One side of a lidar scanner's housing is open, and this part closes it and holds a fisheye camera that sees 190°. With x outward from the housing's end face, and y back and z up from the scanner head's middle, the housing's outline runs from y = 42 to 166 and z = -17 to 79, with the lower front corner cut off from (42, 61.6) to (83.8, -17), and the rear ones from (152, -17) to (166, -3) and from (166, 68) to (156, 79), all rounded by 3 to 8 mm; M2.5 threads lie at y/z 47/63, 87/-12, 158/-4 and 158/69.5. The camera, 22 mm across, sits at y = 120, z = 36; its body is 14 mm deep, must stay out of the housing, and its lens rises 4.2 mm in front. The scanner flies and is carried by hand outdoors, so knocks are common; 2,000 are needed a year.

A thin shell with bosses and a raised seat is a casting's shape; milled from solid it would be mostly chips. A380 stands knocks, and the die fills 1.6 mm walls.

The shell is 10 mm deep with bevelled edges. Round the camera a cone rises 6 mm more, so the camera's front lies at x = 16 and its back stays 2 mm clear of the housing.

The height also frees the view past the cover itself; the turning head, whose rim swings out to x = 32 some 125 mm away, still shows at the picture's front edge. A 190° lens looks 5° behind its own plane, which over the 78 mm to the front edge is 6.8 mm; the lens stands 10.2 mm above the cover's face.

Four bosses carry the screws. Each head bears 3 mm above the joint, sunk in a 5 mm hole, so no screw sticks out to catch. The camera is bonded into a sleeve that runs down from the cone's top round its body. In a plain 22.1 mm hole through the 1.6 mm wall it could lean by nearly 3°, and only a jig would set its depth. Here its back stands on a lip, 1.5 mm thick and 2.5 mm wide, which sets both: the camera goes in from outside, and is pressed down on the lip until the bond sets. The lip leaves 17 mm open for the cable, and ends 0.5 mm short of the housing.

All of it draws along x, without slides. Straight, the sleeve's bore and the four 2.9 mm screw holes would seize on their cores, so they have the bosses' 1.5° too. The bore widens outward, from 22.1 mm at the lip to 22.8 mm at its mouth, where the bond fills the 0.4 mm round the camera. The holes widen toward the housing, from 2.9 to 3.06 mm, which the screw heads allow. So neither needs machining.

CAD program (build123d, mm):

```python
"""Scanner cover left. Here x starts in the housing's middle, so the end face, the brief's x = 0, lies at x = 36."""

import math
from build123d import *

ADD, CUT, KEEP = Mode.ADD, Mode.SUBTRACT, Mode.INTERSECT
RIGHT, LEFT = (1, 0, 0), (-1, 0, 0)
DRAFT = 0.026  # 1.5 degrees, as a slope
CLEAR = {2: 2.4, 2.5: 2.9, 3: 3.4, 4: 4.5}  # clearance holes


def sin(degrees):
    return math.sin(math.radians(degrees))


def cos(degrees):
    return math.cos(math.radians(degrees))


def outline(corners, inset=0.0):
    """A sketch through corners (x, y) or (x, y, radius), anticlockwise, moved inward by inset."""
    marks = []
    for before, corner, after in zip([corners[-1], *corners], corners, [*corners[1:], corners[0]]):
        here = Vector(corner[:2])
        a, b = (here - Vector(before[:2])).normalized(), (Vector(after[:2]) - here).normalized()
        here += Vector(-a.Y - b.Y, a.X + b.X) * (inset / (1 + a.dot(b)))
        turn = math.atan2(a.cross(b).Z, a.dot(b))
        if len(corner) > 2 and corner[2]:
            radius = max(corner[2] - inset * math.copysign(1, turn), 0.3)
            run = radius * math.tan(abs(turn) / 2)
            marks.append((here - a * run, here + (b - a).normalized() * radius * (1 / math.cos(turn / 2) - 1), here + b * run))
        else:
            marks.append((here,))
    edges = []
    for mark, following in zip(marks, [*marks[1:], marks[0]]):
        edges += [Edge.make_three_point_arc(*mark)] if len(mark) == 3 else []
        edges.append(Edge.make_line(mark[-1], following[0]))
    return Face(Wire(edges))


def facing(at, along):
    return Plane(origin=at, z_dir=along)


def lofted(plane, sections, mode=ADD):
    """A ruled loft through sections (height, corners, inset)."""
    return loft([plane.offset(z) * outline(corners, inset) for z, corners, inset in sections], ruled=True, mode=mode)


def drafted(plane, corners, levels, mode=ADD):
    """One outline with draft and chamfers: levels are (height, inset)."""
    return lofted(plane, [(z, corners, inset) for z, inset in levels], mode)


def turned(plane, profile, mode=ADD):
    """A profile of (radius, height) or (radius, height, fillet) revolved about a plane's normal."""
    upright = Plane(plane.origin, x_dir=plane.x_dir, z_dir=-plane.y_dir)
    return revolve(upright * outline(profile), Axis(plane.origin, plane.z_dir), mode=mode)


def post(at, along, d, length, slope=0.0, mode=ADD):
    """A round boss, pin or hole, d across at its start; it widens by slope on each side."""
    return turned(facing(at, along), [(0, 0), (d / 2, 0), (d / 2 + slope * length, length), (0, length)], mode)


SIDE = Plane.YZ  # sketches in y and z; heights run along x
GLUE = 0.1  # play of a bonded seat
HEAD_TILT = 28
HEAD_OUT = 66
CASE_HALF = 36
CASE_FRONT = 42
CASE_END = 166
CASE_TOP = 79
CASE_UNDER = -17
COVER_DEPTH = 10
SLANT = [(CASE_FRONT, (HEAD_OUT - CASE_FRONT * cos(HEAD_TILT)) / sin(HEAD_TILT)), ((HEAD_OUT - CASE_UNDER * sin(HEAD_TILT)) / cos(HEAD_TILT), CASE_UNDER)]
CASE_OUTLINE = [(*SLANT[0], 6), (*SLANT[1], 8), (152, CASE_UNDER, 8), (CASE_END, -3, 8), (CASE_END, 68, 6), (156, CASE_TOP, 6), (CASE_FRONT, CASE_TOP, 3)]
COVER_SCREWS = [(47, 63), (87, -12), (158, -4), (158, 69.5)]  # y, z
FISHEYE = (120, 36)
FISHEYE_D = 22
COVER_SEAT, LENS_RISE = 3, 6
FISHEYE_BACK, FISHEYE_LIP = CASE_HALF + COVER_DEPTH + LENS_RISE - 14, 1.5  # the camera's body is 14 deep, and its back stands on a lip


def side_cover_body(inset=0.0, mode=ADD):
    with BuildPart() as body:
        drafted(SIDE, CASE_OUTLINE, [(CASE_HALF, inset), (CASE_HALF + 4.5 - 0.4 * inset, 0.15 + inset), (CASE_HALF + COVER_DEPTH - inset, 5 + 0.4 * inset)])
        turned(facing((CASE_HALF + COVER_DEPTH - inset, *FISHEYE), RIGHT), [(0, -1), (22 - inset, -1), (22 - inset, 0), (14.5 - 0.4 * inset, LENS_RISE), (0, LENS_RISE)])
    return add(body.part, mode=mode) if mode != Mode.PRIVATE else body.part


with BuildPart() as cover:
    side_cover_body()
    side_cover_body(1.6, CUT)
    for y, z in COVER_SCREWS:
        post((CASE_HALF, y, z), RIGHT, 8, COVER_DEPTH - 1.5, DRAFT)
    post((FISHEYE_BACK - FISHEYE_LIP, *FISHEYE), RIGHT, FISHEYE_D + 3.2, 15, DRAFT)  # the camera's sleeve, up into the cone's top
    drafted(SIDE, CASE_OUTLINE, [(CASE_HALF, 0), (CASE_HALF + 4.5, 0.15), (CASE_HALF + COVER_DEPTH, 5), (CASE_HALF + 20, 5)], KEEP)
    for y, z in COVER_SCREWS:
        post((CASE_HALF + COVER_SEAT, y, z), RIGHT, 5, COVER_DEPTH, DRAFT, CUT)
        post((CASE_HALF + COVER_SEAT, y, z), LEFT, CLEAR[2.5], COVER_SEAT, DRAFT, CUT)  # widens toward the housing, to leave its core
    post((FISHEYE_BACK, *FISHEYE), RIGHT, FISHEYE_D + GLUE, 14, DRAFT, CUT)  # widens outward, whence the camera comes
    post((CASE_HALF, *FISHEYE), RIGHT, 17, 3, DRAFT, CUT)  # the cable's way through the lip

result = cover.part
```
